- Ties two piston rods to the stem of a vacuum gate. Shut, it stops against the cylinder block's underside.
- Datum: stem axis and that underside, gate shut; y rearward, z up.
- Rods at x ±57: 11 mm ends with two flats 10 mm apart, down to z −5, tapped M6. Each pulls up to 1.36 kN.
- Stem: 20 mm, end at z −12 on a 0.5 mm shim, tapped M8. Its rear flat, at y 7, must be held square by an M6×8 set screw from the front.
- Lock roller: KR 19 with M8×20 stud, axis at x −15.5, z −24. It takes up to 2.6 kN from a hook whose front face is at y 14.5.
- A reed switch, top at z −96, x 40, lying along y from 0.5 to 23.5, must sense a 5×4 mm magnet when the gate is open, 44 mm lower.
- Cover inside: 197×53 mm.
- Dry air below 60 °C; 400 a year.

Everything here meets in one block, 136×32×48 mm, milled from 6061-T6.

The top face is the valve's stop. The stem's socket is 12.5 mm deep, so the shim under the stem sets how far the gate rises. The socket's rear wall, at y 7, takes the stem's flat, and the 8.5 mm front wall holds the set screw.

The rods sit in slots 10 mm wide, which key their flats against turning. The slots are 16 mm long, so the 11 mm ends can take up errors in the rods' spacing.

The rear face is at y 13, which clears the hook by 1.5 mm and keeps the lever on the roller's stud short. The stud's hole is 22 mm deep.

From below, 23 mm counterbores let an M8×25 screw grip 12 mm of the stem and M6×30 screws 10 mm of each rod.

The 48 mm height brings the magnet, 2.5 mm proud, to 1.5 mm above the switch when the gate is open.

The part in build123d (millimetres):

```python
"""Crosshead. The origin is on the stem axis, 298 mm above the brief's datum: the cylinder block's underside is at z -298."""

from build123d import *

BODY_H = 148
BODY_TOP = 40.5
BODY_LOW = BODY_TOP - BODY_H
NOTCH_H = 17
NOTCH_Z = BODY_LOW + NOTCH_H
HEAD_H = 37
SEAM_Z = NOTCH_Z - HEAD_H
AIR_GAP = 0.5
BLOCK_TOP = SEAM_Z - AIR_GAP
KEY_Y = 7
BLOCK_H = 170
BLOCK_LOW = BLOCK_TOP - BLOCK_H
CYLINDER_X = 57
CYLINDERS = [(-CYLINDER_X, 0), (CYLINDER_X, 0)]
TANG_W = 10
TANG_L = 5
CROSS, CROSS_Y, CROSS_H = (136, 32, 4), -3, 48
CROSS_LOW = BLOCK_LOW - CROSS_H
CROSS_REAR = CROSS_Y + CROSS[1] / 2
SOCKET, SOCKET_DEEP, TANG_SLOT = (23, 17.5, 3.5), 12.5, (16, TANG_W, 3.5)
SOCKET_Y = KEY_Y - SOCKET[1] / 2
KEY_Z = BLOCK_LOW - SOCKET_DEEP / 2
STEM_SINK, ROD_SINK = (14, 23), (11, 23)
MAGNET_SEAT = (5.1, 1.5)
OPEN_MAGNET = (40, 5, CROSS_LOW)
HOOK_X = -15
HOOK_Z = BLOCK_LOW + 16
ROLLER_STUD = (8, 20)
ROLLER_DROP = 40
PAST_CENTRE = 0.5
ROLLER_AT = (HOOK_X - PAST_CENTRE, CROSS_REAR, HOOK_Z - ROLLER_DROP)
CLEAR = {3: 3.4, 4: 4.5, 5: 5.5, 6: 6.6, 8: 9}
UP = (Align.CENTER, Align.CENTER, Align.MIN)


def on_z(z, points):
    return [(x, y, z) for x, y in points]


def holes(points, along, d, depth):
    with Locations(*[Plane(origin=p, z_dir=along) for p in points]):
        Cylinder(d / 2, depth, align=UP, mode=Mode.SUBTRACT)


FORE = (0, -1, 0)
RISE = (0, 0, 1)

with BuildPart() as crosshead:
    with BuildSketch(Plane.XY.offset(CROSS_LOW)):
        with Locations((0, CROSS_Y)):
            RectangleRounded(*CROSS)
    extrude(amount=CROSS_H)
    for outline, deep, places in ((SOCKET, SOCKET_DEEP, [(0, SOCKET_Y)]), (TANG_SLOT, TANG_L, CYLINDERS)):
        with BuildSketch(Plane.XY.offset(BLOCK_LOW)):
            with Locations(*places):
                RectangleRounded(*outline)
        extrude(amount=-deep, mode=Mode.SUBTRACT)
    for d, sink, places in ((8, STEM_SINK, [(0, 0)]), (6, ROD_SINK, CYLINDERS)):
        holes(on_z(CROSS_LOW, places), RISE, CLEAR[d], CROSS_H)
        holes(on_z(CROSS_LOW, places), RISE, *sink)
    holes([(0, 0, KEY_Z)], FORE, 6, CROSS[1])
    holes([ROLLER_AT], FORE, ROLLER_STUD[0], ROLLER_STUD[1] + 2)
    holes([OPEN_MAGNET], RISE, *MAGNET_SEAT)

result = crosshead.part
```
